Each rotor of a 60 g toy quadcopter has a 7 mm motor whose upper half sits in a fixed sleeve. The part wanted here holds the lower half.

Datum: the motor's axis at the sleeve's lower face; x outward, away from the body, z up, in mm.
- Motor can: 7.0 across, from z = 9 to −7. A 6.8 plug stands out below, to −7.5, or −8 on the longest motors.
- The motor must not slip down when a propeller is pressed on.
- Two 0.75 wires leave the plug and must rise into the arm, at x = −4.6 to −8.6.
- The arm's end is 4.5 wide and flat at z = 0, to x = −9.5. A loose strip ends there at x = −8.7 and must be kept up.
- The sleeve is 9.3 across. At x = 5.55 it has a barb, 2 wide, with a flat top at z = 3 and a slope below.
- The floor is at z = −13 on the lower rotors, so landings hit this part: falls of 1.5 m.
- It comes off without tools.
- 400,000 a year.

The barb on the sleeve asks for a loop that snaps over it. The loop is 1.3 mm thick and must spring out by 0.75 mm over a length of 5.75 mm, a strain of 1.5 × 1.3 × 0.75 / 5.75² = 4.4%. ABS would craze at that; PP bears it, and takes landings well. So the cup is injection-moulded PP.

The cup is 9 mm across and 11 mm deep, with a 7.25 mm bore and walls of about 0.9 mm. A rib on the floor ends at z = −7.85. With the latch's 0.15 mm of play that leaves room for the longest motor, and a usual one meets the rib after 0.35 to 0.5 mm when it is pushed down.

On the inner side a duct, 2.6 mm wide inside, leads both wires up past the can. A tongue 0.8 mm thick covers the arm's end and holds the strip in place. Two side windows, 3.4 mm wide, let air reach the can. The edges of the loop's eye lean by 3°, so that steel can pass through it without a slide.

CAD program (CadQuery, mm):

```python
"""Motor cup."""

import math
import cadquery as cq

DRAFT = 1
WINDOW_DRAFT = 3  # where the mould's halves pass through each other
THIN_WALL = 0.8  # PP
ARM_W = 4.4
BLOCK_L = 9.5
BARB_W = 2
BARB_Z = 3
CUP_D, CUP_H, CUP_WINDOW = 9, 11, 3.4
LOOP_R, LOOP_W, LOOP_T, LOOP_H, LOOP_ROOT, LOOP_FOOT = 4.75, 4.8, 1.3, 4.5, -2.6, -5.2
DUCT_R = 6.9
MOTOR_Z, MOTOR_ROOM = 9, 17  # a latched cup takes a 7 x 16 motor that is up to 17 long over its brush plug
CUP_BORE = 7.25
LATCH_PLAY = 0.15


def tan(angle):
    return math.tan(math.radians(angle))


def post(z0, z1, d, draft=DRAFT):
    """A round post or hole, d across at z0 and narrower toward z1."""
    high = abs(z1 - z0)
    way = cq.Vector(0, 0, math.copysign(1, z1 - z0))
    return cq.Workplane(obj=cq.Solid.makeCone(d / 2, d / 2 - high * tan(draft), high, cq.Vector(0, 0, z0), way))


def slab(x0, x1, width, z0, z1, draft=DRAFT):
    """A block astride the X axis, true at z0 and narrower toward z1."""
    return (
        cq.Workplane("XY", origin=((x0 + x1) / 2, 0, z0))
        .rect(x1 - x0, width)
        .extrude(z1 - z0, taper=draft)
    )


def cup_windows():
    return (
        cq.Workplane("XY", origin=(0, 2.6, -CUP_H + 1.2))
        .box(CUP_WINDOW, 3.4, 6, centered=(True, False, False))
        .edges("|Y and >Z")
        .fillet(1)
        .mirror("XZ", (0, 0, 0), union=True)
    )


def cup_bore():
    return post(1, THIN_WALL - CUP_H, CUP_BORE, 0.6)


def loop_window():
    """The loop's eye. Its edges lean by the window draft, down to just under the loop's root."""
    half, top, knee = BARB_W / 2 + LATCH_PLAY, BARB_Z + LATCH_PLAY, LOOP_ROOT - 0.2
    wide = half + (top - knee) * tan(WINDOW_DRAFT)
    edge = [(half, top), (wide, knee), (wide + 0.04, LOOP_FOOT - 1)]
    return (
        cq.Workplane("YZ", origin=(2, 0, 0))
        .polyline(edge + [(-y, z) for y, z in reversed(edge)])
        .close()
        .extrude(LOOP_R + LOOP_T - 1)
    )


def cup_loop():
    outer = LOOP_R + LOOP_T
    loop = slab(LOOP_R, outer, LOOP_W, LOOP_ROOT, LOOP_H, 0.5).faces(">Z").edges("|X").fillet(1)
    foot = (
        cq.Workplane("XZ")
        .polyline([
            (3, LOOP_ROOT),
            (outer, LOOP_ROOT),
            (outer - 0.1, LOOP_ROOT - 0.8),
            (3.7, LOOP_FOOT - 0.6),
            (3, LOOP_FOOT - 0.6),
        ])
        .close()
        .extrude(3, both=True)
        .intersect(slab(2, 7, LOOP_W, LOOP_ROOT, LOOP_FOOT - 1))
    )
    return loop.union(foot).cut(loop_window())


floor, plug = -CUP_H + THIN_WALL, MOTOR_Z - MOTOR_ROOM + LATCH_PLAY
cup = (
    post(0, -CUP_H, CUP_D, 0.7)
    .faces("<Z")
    .edges()
    .chamfer(0.4)
    .union(slab(-DUCT_R, -2, 4.2, 0, -CUP_H + 0.5, 0.7))
    .union(slab(-BLOCK_L, -3, ARM_W, 0, -THIN_WALL, 0))
    .union(cup_loop())
    .union(post(-CUP_H, -CUP_H - 0.4, 2.2, 30))
    .cut(cup_bore())
    .cut(post(0.1, -0.4, CUP_BORE + 0.4, 30))
    .cut(slab(-DUCT_R + THIN_WALL, -2, 2.6, 1, floor + 0.5, 0.7))  # the leads rise here
    .union(slab(-0.2, 2.4, 1, floor, plug))  # backs the brush plug
    .cut(cup_windows())
)

result = cup
```
